- Job: carry a track's idler wheel on a sliding fork, so that the belt can be tensioned.
- Datum: the bar's front end, on its axis; distances run rearward, with the slide at its normal setting.
- Guide: a passage 41.2 mm high and 42 mm wide, from 46 to 281 mm. Travel is 12 mm forward and 38 mm back.
- Front: a flat steel fork head is welded on.
- Rear: a 20 mm thick M16 nut is welded in. The tension screw can reach 68 mm into the bar.
- A 10 mm vertical spring pin at 81 mm limits the travel.
- Load at the idler's axle, 127 mm ahead of the datum: 3.6 kN rearward and 2.0 kN downward.
- Mud and water; 600 a year, two per vehicle.

The tension screw has to enter the bar, so the bar is hollow: 40 x 40 x 3 mm S355 square tube, sawn to 216 mm. It runs with 0.6 mm of play above and below and 1 mm at each side, which leaves room for coating and some dirt.

With the slide fully forward, 158 mm of the bar still lies in the guide. The downward load then acts 185 mm ahead of the guide's mouth: 2.0 x 185 = 370 Nm. I check this at the pin hole, the weakest section, and ignore the smaller moment there. Bending and thrust together come to about 105 MPa, under a third of yield.

The 10 mm hole goes through top and bottom walls and is drilled in a jig. The spring pin grips both walls.

The part in CadQuery (millimetres):

```python
"""Slide bar. z runs rearward from the datum, and x points up."""

import cadquery as cq

SLIDE = 40
SLIDE_Y = (-466, -250)
STOP_D = 10
STOP_Y = -385
TUBE_WALL = 3
TUBE_R = 3


def box_tube(width, depth, wall=TUBE_WALL):
    """The section of a rectangular tube."""
    return (
        cq.Sketch()
        .rect(width, depth)
        .vertices()
        .fillet(TUBE_R)
        .reset()
        .rect(width - 2 * wall, depth - 2 * wall, mode="s")
    )


def make_slide_bar():
    bar = cq.Workplane("XY").placeSketch(box_tube(SLIDE, SLIDE)).extrude(SLIDE_Y[1] - SLIDE_Y[0])
    stop_hole = (
        cq.Workplane("YZ", origin=(0, 0, STOP_Y - SLIDE_Y[0]))
        .circle(STOP_D / 2)
        .extrude(SLIDE, both=True)
    )
    return bar.cut(stop_hole)


result = make_slide_bar()
```
